We need the drive-on floor at the entry of a car calibration station, 12 a year. Datum: middle of the entry edge, on top of the supporting steelwork; x across, y inwards.

- Cover x ±1,250, y 0 to 1,480. The next floor plate starts at y 1,482.
- Cross supports lie at y 30–90, 296–356 and from 1,444. Side supports have M5 threads at x ±1,170, y 65, 465, 865 and 1,265.
- Rollers fill x 477–1,013 on both sides, y 374–1,426. Their tops are at z 6, and the floor must be flush with them.
- A centring mechanism below x ±400, y 590–1,400 is serviced from above, and so is its cylinder's rear pin at (−412, 1,300). The cylinder stands up through the floor to z 19.5, and two posts at y 840–960 slide through it, out to x ±375.
- Its cover bars take M6 screws at x 0 and ±400, y 555 and 1,435.
- Tyre guides take M10 screws into the steelwork at (±1,167, 104.5) and (±1,073, 325.5).

A wheel brings 9,810 N. The laser takes 2 × 4 m.

Flush rollers set the thickness at 6 mm, so strength must come from the steel. The longest span under a wheel is 206 mm, between the first two supports. If a strip 421 mm wide shares the load, the stress is 9,810 × 206/4 / (421 × 6²/6) = 200 MPa. S355 carries that; S235 would leave little in hand.

The plate is laser-cut in one piece, 2,500 × 1,480 mm. The roller windows are 544 × 1,080 mm, which leaves 4 mm beside the rollers and 14 mm at their ends. The hatch is 820 × 830 mm, with 63 mm of plate between it and each window. A notch at y 1,270–1,330 takes it out to x −440, to let the cylinder out: the eye on the rear pin reaches x −432. A straight edge would keep 22 mm of the eye under the plate, where it could rise only 24 mm and needs 30 mm to leave the pin. The notch leaves 33 mm of plate beside that window.

Eight countersunk M5 holes keep screw heads out of the tyres' way. The six cover holes are tapped M6 in the plate itself, so no nuts are needed below. The guide holes are plain 11 mm, since those screws hold in the steelwork.

The model, in OpenSCAD:

```openscad
// Rear deck.

$fn = 96;

CLEAR_5 = 5.5;
CLEAR_10 = 11;
SINK = 2.24;  // ISO 10642 head, in thread diameters
SIDES = [-1, 1];
DECK_W = 2500;
DECK_L = 4200;
DECK_T = 6;
DECK_SEAM = 1480;
PIT_X = 1140;
PIT_START = 30;
CHANNEL_W = 60;
SIDE_CHANNEL_L = DECK_L / 2 - PIT_START;
BAY_Y = 900;
BED_L = 1080;
DECK_SCREW_X = PIT_X + CHANNEL_W / 2;
DECK_SCREW_YS = row(6, 400, PIT_START + SIDE_CHANNEL_L / 2);
BED_X = 745;
BED_W = 544;
COVER_YS = [-345, 535];
COVER_BAR_W = 25;
COVER_SCREW_XS = [-400, 0, 400];
HATCH_X = 410;
NOTCH_X = -440;
NOTCH_YS = [370, 430];  // lets the eye rise off the cylinder's rear pin
GUIDE_AT = [1120, 215];
GUIDE_ANGLE = 23;
GUIDE_HOLES = both(120);
eps = 0.01;

function both(half, middle = 0) = [middle - half, middle + half];

function row(count, pitch, middle = 0) =
    [for (k = [0 : count - 1]) middle + (k - (count - 1) / 2) * pitch];

// A hole down from the origin, with an optional countersink.
module drill(d, depth, sink = 0) {
    translate([0, 0, -depth - eps])
        cylinder(d = d, h = depth + 2 * eps);
    if (sink > 0)
        translate([0, 0, -(sink - d) / 2])
            cylinder(r1 = d / 2, r2 = sink / 2 + eps, h = (sink - d) / 2 + eps);
}

module panel(xs, ys, corner) {
    translate([xs[0], ys[0]])
        offset(r = corner) offset(delta = -corner)
            square([xs[1] - xs[0], ys[1] - ys[0]]);
}

module guide_place(side) {
    translate([side * GUIDE_AT[0], GUIDE_AT[1], DECK_T])
        rotate([0, 0, side * GUIDE_ANGLE])
            children();
}

// A deck plate with a window over each bed and a hatch over the centring unit.
module end_deck(window) {
    difference() {
        linear_extrude(DECK_T)
            difference() {
                panel(both(DECK_W / 2), [0, DECK_SEAM], 3);
                panel(both(HATCH_X),
                      [BAY_Y + COVER_YS[0] + COVER_BAR_W, BAY_Y + COVER_YS[1] - COVER_BAR_W], 10);
                panel([NOTCH_X, 0], [for (y = NOTCH_YS) BAY_Y + y], 10);
                for (x = both(BED_X))
                    panel(both(BED_W / 2, x), window, 3);
            }
        for (x = both(DECK_SCREW_X), i = [0 : 3])
            translate([x, DECK_SCREW_YS[i], DECK_T])
                drill(CLEAR_5, DECK_T, sink = 5 * SINK);
        for (x = COVER_SCREW_XS, y = COVER_YS)
            translate([x, BAY_Y + y, DECK_T])
                drill(6, DECK_T);
    }
}

difference() {
    end_deck(both(BED_L / 2, BAY_Y));
    // Left and right over the side supports, then left and right over the second cross support.
    for (y = GUIDE_HOLES, s = SIDES)
        guide_place(s)
            translate([0, y, 0])
                drill(CLEAR_10, DECK_T);
}
```
